Needed: the drive shaft of a sifting belt in a beach robot, 60 a year. It works in falling wet sand. Positions are from the belt's middle, left positive.

- Right end: worm gearbox with a hollow shaft, bore 18, from -286.5 to -364.5, with a keyway for a 6 x 6 key centred at -325.5. The gearbox also supports this end.
- Left end: bearing insert, bore 20, from 292 to 323, held by a set screw that also fixes the shaft endwise.
- Two chain sprockets, bore 20, teeth at ±270, hubs reaching inward to ±246. Each has a keyway for a 6 x 6 key and a set screw over it. Their teeth must stay in line with each other.
- Torque 8 N m steady, 20 N m peak; the chains then pull with 754 N together.

Most of the length can stay as the bar comes. I take drawn stainless 316 of 20 mm, the bore of sprockets and bearing, and turn only the ends. The right end goes down to 17.97 mm for the gearbox. Its step at -284 stays 2.5 mm clear of the hollow shaft, so the set screw at the far bearing alone fixes the shaft endwise.

At peak each sprocket pulls with 377 N. On the right the gearbox's middle is 55.5 mm away: 21 N m. Taking 16.5 mm as sound beside the keyway, that is 47 MPa. Torsion at the 18 mm end, with 14.5 mm sound, is 33 MPa.

Three keyways, 6 wide, 3.5 deep and 25 long, lie on one line along the shaft, which keeps the sprockets' teeth in step. The shaft is 687 mm long and ends 3 mm beyond the bearing. Stainless needs no coating under the keys and chains.

The part in CadQuery (millimetres):

```python
"""Belt shaft."""

import cadquery as cq

SIDES = (1, -1)  # the robot's left, then its right
LEAD_IN = 0.5
SIEVE_HALF = 285
SIEVE_WALL_T = 5
CHAIN_X = 270
BELT_SHAFT_D = 20
BELT_KEY = (6, 2.8)
BELT_KEY_DEPTH = 3.5
BELT_KEY_LENGTH = 25
OVAL_SPAN = (2, 33)
WORM_BOX = (100, 121, 71)
WORM_BOX_BORE = 18


def key_seat(shaft_d, width, depth, length, z):
    """DIN 6885 keyway on the x side of a shaft along z."""
    return (
        cq.Workplane("YZ", origin=(shaft_d / 2 - depth, 0, z))
        .slot2D(length, width, 90)
        .extrude(shaft_d)
    )


WALL_OUT = SIEVE_HALF + SIEVE_WALL_T
BELT_SHAFT_SPAN, BELT_SHOULDER = (-WALL_OUT - WORM_BOX[2], WALL_OUT + OVAL_SPAN[1] + 3), 1 - SIEVE_HALF
BELT_KEYS = [(WORM_BOX_BORE, -WALL_OUT - WORM_BOX[2] / 2), *[(BELT_SHAFT_D, s * (CHAIN_X - 10)) for s in SIDES]]  # diameter, z of the keyway's middle

(start, end), slim, seat = BELT_SHAFT_SPAN, WORM_BOX_BORE - 0.03, BELT_SHAFT_D
shaft = (
    cq.Workplane("XY", origin=(0, 0, BELT_SHOULDER))
    .circle(seat / 2)
    .extrude(end - BELT_SHOULDER)
    .faces(">Z").edges().chamfer(1)
    .faces("<Z").edges().chamfer(LEAD_IN)
    .faces("<Z").workplane()
    .circle(slim / 2)
    .extrude(BELT_SHOULDER - start)
    .faces("<Z").edges().chamfer(1)
)
for d, z in BELT_KEYS:
    shaft = shaft.cut(key_seat(d, BELT_KEY[0], BELT_KEY_DEPTH, BELT_KEY_LENGTH, z))

result = shaft
```
